Six 400 V motor cables and the protective earth of a laboratory rig end at this panel, where the cabinet's cables are plugged in by hand. It hangs on the outer face of a frame tube that reaches from 45 to 80 mm above the floor, on three M6 weld studs, 62.5 mm up, at the middle and 200 mm to either side. A ring plate overhangs it with its underside at 124 mm. Each receptacle has a 25 mm threaded neck, a body 27 mm across behind, which must pass over the tube, and a 27 mm coupling nut in front. The earth bolt is M8, and the panel must be bonded to the frame. Build one a year, removable for changing a cable.

Everything here is a hole in a flat plate, so it is laser-cut from 4 mm S235, 480 × 70 mm. It hangs from 50 to 120 mm above the floor, 4 mm under the ring.

The receptacles sit in one row at 97 mm. Their bodies then pass 3.5 mm over the tube, and the coupling nuts stay 13.5 mm under the ring. A pitch of 60 mm leaves 33 mm between coupling nuts for fingers. The holes are 25.3 mm, for 0.3 mm of play.

The stud holes are 8 mm, to pass the wider collar at the root of an M6 weld stud. A 9 mm hole at the end of the row takes the earth bolt. The plate is painted, and serrated nuts bite through the paint to bond it to the frame.

The model, in FreeCAD:

```python
"""Connector panel. The six motors' 400 V, and the earth bolt.

The plate is drawn lying flat: y runs up from its lower edge, which hangs 50 above the floor, and z points away from the frame.
"""

import FreeCAD as App
import Part
from FreeCAD import Vector

CLEAR = {3: 3.4, 4: 4.5, 5: 5.5, 6: 6.6, 8: 9, 10: 11, 12: 13}

FRAME_Z = 45
TUBE = 35
PANEL_W = 480
PANEL_T = 4
PANEL_Z = 50
PANEL_H = 70
SOCKET_ROW = 47
PANEL_STUDS = [(x, FRAME_Z + TUBE / 2 - PANEL_Z) for x in (-200, 0, 200)]
PANEL_STUD_HOLE = 8
MOTOR_SOCKETS, PANEL_EARTH_AT = [(120 - 60 * k, SOCKET_ROW) for k in range(6)], (200, SOCKET_ROW)  # 33 between the coupling nuts, and 83 under them
SOCKET_PLAY = 0.3
BULKHEADS = {23: (25, 27, 30, 5, 55, 10), 12: (12, 15, 17, 3, 40, 8), 8: (8, 11, 11, 2.5, 30, 6)}  # by coupling thread: neck, collar's and nut's flats, nut's height, length behind, grip

PANEL_CUT = [(PANEL_STUD_HOLE, PANEL_STUDS), (BULKHEADS[23][0] + SOCKET_PLAY, MOTOR_SOCKETS), (CLEAR[8], [PANEL_EARTH_AT])]

plate = Part.makeBox(PANEL_W, PANEL_H, PANEL_T, Vector(-PANEL_W / 2, 0, 0))
plate = plate.makeFillet(4, [e for e in plate.Edges if e.BoundBox.ZLength > PANEL_T / 2])

holes = [
    Part.makeCylinder(d / 2, PANEL_T + 2, Vector(x, y, -1))
    for d, places in PANEL_CUT
    for x, y in places
]

result = plate.cut(holes)
Part.show(result)
```
